- At the end of its travel, a sliding machine saddle must run into a rubber buffer. This part is the face that the buffer meets.
- Datum: axis of the feed screw, 50 diameter, y 0, z 0; mm. The screw stays in place when the part is fitted or removed.
- The screw runs in a tunnel in the saddle, z ±80, y -100 to 70.
- Round its mouth is a flat seat, z ±113, y -40 to 86, sunk 28 into the saddle's end and open toward -y. Four M10 threads at y -20 and 65, z ±96.
- Buffer: ring 52 to 74 diameter round the screw. It reaches 10 into the recess.
- Push: 17.6 kN toward the seat, with the motor stalled.
- Taking the part off must open the tunnel.
- 48 a year; splashed with coolant.

Because the screw can't come out, the plate has an open notch 56 wide and slips on from the side, 3 clear of the screw all round.

It measures 120 x 220 x 18. The thickness fills the recess up to the buffer's reach. The push presses the plate onto its seat, so the four M10 screws only hold it in place.

The weak section is the 55 mm web beside the notch. Each half of the buffer's push acts about 57 inside the tunnel's edge: 8.8 kN x 57 mm / (55 x 18² / 6) = 170 MPa. C45 yields above 300 MPa. The seat along the third edge helps and isn't counted.

Bright flat bar needs little work: it is sawn, then faced, notched and drilled in one set-up on the mill, and blackened.

CAD program (CadQuery, mm):

```python
"""Stop plate.

x is the brief's y plus 585, so the feed screw's axis lies at x 585, y 0; y is the brief's z.
The face at z 0 lies on the saddle's seat, and the buffer meets the other.
"""

import cadquery as cq

CLEAR = {6: 6.6, 8: 9, 10: 11, 12: 13.5, 16: 17.5, 24: 26}  # ISO 273 medium
BRACKET = 200
FRONT_SEAT = 485
STOP_HALF = 110
STOP_Y = (548, 668)
STOP_T = 18
NOTCH_HALF = 28
STOP_SCREWS = [(y, z) for y in (565, 650) for z in (-96, 96)]

X_SCREW_Y = FRONT_SEAT + BRACKET / 2

plate = (
    cq.Workplane("XY")
    .center(sum(STOP_Y) / 2, 0)
    .rect(STOP_Y[1] - STOP_Y[0], 2 * STOP_HALF)
    .extrude(STOP_T)
)

notch = (
    cq.Workplane("XY")
    .center((FRONT_SEAT + X_SCREW_Y) / 2, 0)
    .slot2D(X_SCREW_Y - FRONT_SEAT + 2 * NOTCH_HALF, 2 * NOTCH_HALF)
    .extrude(STOP_T)
)

holes = cq.Workplane("XY").pushPoints(STOP_SCREWS).circle(CLEAR[10] / 2).extrude(STOP_T)

result = plate.cut(notch).cut(holes)
```
